Job: carry torque from a plastic valve lever to its steel shaft, without play that the user can feel. The lever must come off when the valve is serviced.

The shaft is 6 mm in diameter with two flats 4.5 mm apart, and enters 7.9 mm from the insert's back face. The plastic is moulded round the insert. Its hub is 15 mm across and 15.5 mm deep from the same back face, and needs at least 2 mm of plastic round the insert and in front of it. The hub has a 3.4 mm hole in its side, 2.8 mm from the back face and square to one of the flats.

Torque is 2 N m at worst. Water and ethanol reach it, and it goes through the autoclave with the valve, at up to 121 °C. 3,000 a year.

Plastic alone would wear on two narrow flats, so a 316 sleeve takes them. It is 10.5 mm across and 12.5 mm long, which leaves the hub more than 2 mm all round and 3 mm in front.

It is turned from bar, drilled, and broached to 4.55 x 6.05 mm, 0.05 mm over the shaft. The bore goes right through, so the broach can pass and its chips fall out.

An M3 thread, 2.8 mm from the back face, lines up with the hub's side hole. The wall there is 3 mm, about six turns of thread. A set screw on the flat takes up the 0.05 mm of play and releases the lever for service.

At 2 N m the shear on the outer surface is about 0.9 MPa. That surface is drawn plain and gets a knurl to grip the plastic.

316 stands the autoclave. From 20 to 121 °C the hub's glass-filled polypropylene grows by up to some 64 millionths per °C more than the steel: 0.000064 x 101 x 5.25 = 0.03 mm a side. The knurl is therefore to be about 0.3 mm deep, so that it still holds the hub when hot. The plastic closes on it again as it cools.

The part in CadQuery (millimetres):

```python
"""Lever insert."""

import cadquery as cq

SHAFT_D = 6
FLAT_X = 2.25
INSERT_D, INSERT_L, INSERT_PLAY = 10.5, 12.5, 0.05  # knurled steel insert, broached through and moulded in: it takes the shaft's flats and the set screw
GRUB_D = 3
GRUB_AT = 2.8

body = (
    cq.Workplane("XY")
    .circle(INSERT_D / 2)
    .rect(2 * FLAT_X + INSERT_PLAY, SHAFT_D + INSERT_PLAY)
    .extrude(INSERT_L)
)
grub_hole = (
    cq.Workplane("YZ", origin=(0, 0, GRUB_AT))
    .circle(GRUB_D / 2)
    .extrude(INSERT_D)
)

result = body.cut(grub_hole)
```
